A block carries a sampler's arm along two shafts. Datum: the arm screw's axis in the block's front face; x right, y back, z up.

- Ball bushes 28 × 70, x -24 to 46, y 19, z -94 and 60.
- Drive nut, y 19, z -55: barrel 20 × 28, flange 34 seated at x 11, four M3 on a 27 circle. A 26 mm pulley comes in to x 24.
- Arm: channel 32 wide, z -14 to 10, M3 threads at x ±12.75, z -9 and 5.
- Arm screw: bearing 19 × 6, coupling 19 across from y 20, front clamp screw at y 24, z 6, turned from the left.
- Motor mount behind, 64 high, seat y 37, M4 at z ±26.5.
- Sensors, M3 and 2 mm peg: top, x -18, y 4.8 and 19; front, z 6, x 38.7 and 24.5. A 6 × 3.4 plug passes rearward.
- M4: buffer in front (x 34, z -7.5), clip behind (26, 40).
- Bumpers strike at y 19, z 20.

Load: 40 N upward, 342 in front, at x 54.

The arm's pull tips the block: 40 × 361 / 154 = 94 N on each bush. It also acts 43 to the right of the bushes' middle and twists the block: 40 × 43 = 1.7 N m, or some 25 N up and down in each bush, half its length apart. What matters is that both bushes and the nut are parallel, so one 6061-T6 block, 70 by 38 by 192, has all three bored in one set-up. Five millimetres remain around each bush, and a set screw from behind locks it. The screw is only nipped up, with thread-locker: driven hard, it would dent the bush's shell and bind the balls.

A 40 mm high notch on the right clears the nut's flange and lets the pulley in at the end of travel.

The channel sits in a socket 6 deep with relieved corners. The socket has 0.1 play, so it places the channel, but the four screws take the arm's moment: 40 × 348 = 13.9 N m, or some 340 N on each lower screw, against the 2 kN and more with which a tightened M3 clamps. Their grip also holds the arm's twist, 40 × 54 = 2.2 N m: at a friction of 0.15 and 14.5 from their middle, four screws hold 4 × 2000 × 0.15 × 14.5 = 17 N m. The screw's bearing is pressed in behind it, where the channel's end shuts it in. An 8 mm web takes the arm's screws. Behind the web a 34 by 27 bay holds the coupling, and a 6 mm hole from the left admits the key.

A 1 mm deep step sets the motor mount's height. Sideways its screw holes leave 0.25 either way, so the motor is lined up by its coupling before the mount's screws are tightened. An 8 mm hole passes the sensor's plug. Small holes are drilled in a jig before powder coating, for which bores, socket, seats, threads and peg holes are masked: a coat is 0.06 or more thick, and the socket has 0.05 to spare on each side, a peg half that.

The part in FreeCAD (millimetres):

```python
"""X carriage."""

import math
import FreeCAD as App
import Part
from FreeCAD import Vector

LEFT = Vector(-1, 0, 0)
FRONT = Vector(0, -1, 0)
BACK = Vector(0, 1, 0)
UP = Vector(0, 0, 1)
BOTH = (-1, 1)
PITCH = {2.5: 0.45, 3: 0.5, 4: 0.7, 5: 0.8, 6: 1}
CLEAR = {2.5: 2.9, 3: 3.4, 4: 4.5, 5: 5.5, 6: 6.6}
LEAD_IN, SMALL_THREAD = 0.4, 7  # the usual depth of an M3 thread
HEAD_Y, HEAD_Z = 373, 137
SHAFT_Y = 30
SHAFT_Z = (26, 180)
X_SCREW_Z = 65
B626 = (6, 19, 6, 10.2)
SEAT_GRIP = 0.02
ARM_Z = 257
CARRIAGE_Y, CARRIAGE_X, CARRIAGE_T = 384, (-24, 46), 38
BUSH_D = 28
BUSH_Y = HEAD_Y + SHAFT_Y - CARRIAGE_Y
BUSH_Z = [HEAD_Z + z - ARM_Z for z in SHAFT_Z]
NUT_Z = HEAD_Z + X_SCREW_Z - ARM_Z
NUT_FACE, NUT_GAP, X_NUT, X_NUT_CIRCLE = 11, 40, (20, 28, 34, 6), 27  # barrel and flange, across and long
SOCKET_DEPTH, SOCKET_PLAY, ROOT_SCREW_Z, ROOT_WEB = 6, 0.1, (-9, 5), 8
COUPLING_ROOM = (34, 27)
COUPLING_Y = 20
CLAMP_OFF = 6
CLAMP_END = 4
Y_MOUNT = (40, 17, 64)
Y_MOUNT_SINK = 1
Y_MOUNT_SCREW_Z = 26.5
CARRIAGE_Z = (BUSH_Z[0] - CARRIAGE_T / 2, BUSH_Z[1] + CARRIAGE_T / 2)
X_SENSOR_AT, Y_SENSOR_AT, Y_BUFFER_AT, CARRIAGE_CLIP_AT = (-18, 15), (28.5, 6), (34, -7.5), (26, 40)  # the X sensor is on top, clear of the cables behind the block
LEAD_HOLE_D, LEAD_HOLE_Z = 8, 22  # the Y sensor's plug passes here
CHANNEL_W = 32
CHANNEL_Z = (-14, 10)
GROOVE_W = 19
SENSOR_EAR = 10.2
SENSOR_PEG = (4, 2, 1.5)


def seats(way, *points):
    """Places on a face that looks that way."""
    return [(Vector(*p), way) for p in points]


def square(pitch):
    return [(a * pitch / 2, b * pitch / 2) for a in BOTH for b in BOTH]


def block(x, y, z):
    return Part.makeBox(x[1] - x[0], y[1] - y[0], z[1] - z[0], Vector(x[0], y[0], z[0]))


def drilled(places, d, depth):
    return [Part.makeCylinder(d / 2, depth, p, way * -1) for p, way in places]


def tapped(places, d, depth):
    """A blind thread, with its core drilled two pitches deeper."""
    return drilled(places, d, depth) + drilled(places, d - PITCH[d], depth + 2 * PITCH[d])


def countersunk(places, d, across, depth):
    sinks = [Part.makeCone(across / 2, d / 2, (across - d) / 2, p, way * -1) for p, way in places]
    return drilled(places, d, depth) + sinks


def bored(places, d, depth):
    """A seat with a lead-in."""
    return countersunk(places, d, d + 2 * LEAD_IN, depth)


def across(side, x, spots):
    return seats(Vector(side, 0, 0), *[(x, y, z) for y, z in spots])


ROOT_AT = [(s * (CHANNEL_W + GROOVE_W) / 4, z) for s in BOTH for z in ROOT_SCREW_Z]
ROOT_SCREWS = seats(BACK, *[(x, SOCKET_DEPTH + ROOT_WEB, z) for x, z in ROOT_AT])
X_NUT_SCREWS = across(1, NUT_FACE, [(BUSH_Y + y, NUT_Z + z) for y, z in square(X_NUT_CIRCLE / math.sqrt(2))])
BUSH_SCREWS = seats(BACK, *[(sum(CARRIAGE_X) / 2, CARRIAGE_T, z) for z in BUSH_Z])
Y_MOUNT_SCREWS = seats(BACK, *[(0, CARRIAGE_T - Y_MOUNT_SINK, s * Y_MOUNT_SCREW_Z) for s in BOTH])
EAR, PEG = -SENSOR_EAR, SENSOR_PEG[0]
X_SENSOR = seats(UP, *[(X_SENSOR_AT[0], X_SENSOR_AT[1] + a, CARRIAGE_Z[1]) for a in (EAR, PEG)])
Y_SENSOR = seats(FRONT, *[(Y_SENSOR_AT[0] - a, 0, Y_SENSOR_AT[1]) for a in (EAR, PEG)])
PEG_HOLE = (SENSOR_PEG[1] + 0.05, SENSOR_PEG[2] + 0.5)
CARRIAGE_CLIP = seats(BACK, (CARRIAGE_CLIP_AT[0], CARRIAGE_T, CARRIAGE_CLIP_AT[1]))


def relieved(u, v, r, depth):
    """A milled socket for a square-cornered piece."""
    corners = [(a - s * 0.6 * r, 0, b - k * 0.6 * r) for a, s in zip(u, BOTH) for b, k in zip(v, BOTH)]
    # the corner centres lie outside or inside the window according to the sign of r
    return [block(u, (0, depth), v)] + drilled(seats(FRONT, *corners), 2 * r, depth)


left, right = CARRIAGE_X
half, mid = CHANNEL_W / 2 + SOCKET_PLAY / 2, sum(ROOT_SCREW_Z) / 2

room_x, room_z = COUPLING_ROOM
room = block((-room_x / 2, room_x / 2), (SOCKET_DEPTH + ROOT_WEB, CARRIAGE_T), (mid / 2 - room_z / 2, mid / 2 + room_z / 2))
room = room.makeFillet(4, [e for e in room.Edges if e.BoundBox.YLength > 1])

cuts = [block((NUT_FACE, right), (0, CARRIAGE_T), (NUT_Z - NUT_GAP / 2, NUT_Z + NUT_GAP / 2))]  # clears the nut's flange and the pulley
cuts += bored(across(1, right, [(BUSH_Y, z) for z in BUSH_Z]), BUSH_D, right - left)
cuts += bored(across(1, NUT_FACE, [(BUSH_Y, NUT_Z)]), X_NUT[0], NUT_FACE - left)
cuts += tapped(X_NUT_SCREWS, 3, SMALL_THREAD)
cuts += drilled(BUSH_SCREWS, 4, CARRIAGE_T / 2 - 10)
cuts += relieved((-half, half), (CHANNEL_Z[0] - SOCKET_PLAY / 2, CHANNEL_Z[1] + SOCKET_PLAY / 2), 2.5, SOCKET_DEPTH)
cuts += bored(seats(FRONT, (0, SOCKET_DEPTH, 0)), B626[1] - SEAT_GRIP, B626[2])
cuts += drilled(seats(FRONT, (0, 0, 0)), 14, CARRIAGE_T)
cuts += [room]
cuts += [block(CARRIAGE_X, (CARRIAGE_T - Y_MOUNT_SINK, CARRIAGE_T), (-Y_MOUNT[2] / 2 - SOCKET_PLAY, Y_MOUNT[2] / 2 + SOCKET_PLAY))]
cuts += drilled(ROOT_SCREWS, CLEAR[3], ROOT_WEB)
cuts += drilled(seats(LEFT, (left, COUPLING_Y + CLAMP_END, CLAMP_OFF)), 6, -left - 10)  # key way to the coupling's front screw
cuts += tapped(Y_MOUNT_SCREWS, 4, 10)
cuts += tapped(CARRIAGE_CLIP, 4, 7)
cuts += tapped(seats(FRONT, (Y_BUFFER_AT[0], 0, Y_BUFFER_AT[1])), 4, 14.5)
cuts += tapped([X_SENSOR[0], Y_SENSOR[0]], 3, SMALL_THREAD)
cuts += drilled([X_SENSOR[1], Y_SENSOR[1]], *PEG_HOLE)
cuts += drilled(seats(FRONT, (Y_SENSOR_AT[0], 0, LEAD_HOLE_Z)), LEAD_HOLE_D, CARRIAGE_T)

carriage = block(CARRIAGE_X, (0, CARRIAGE_T), CARRIAGE_Z)
for tool in cuts:
    carriage = carriage.cut(tool)

result = carriage.removeSplitter()
Part.show(result)
```
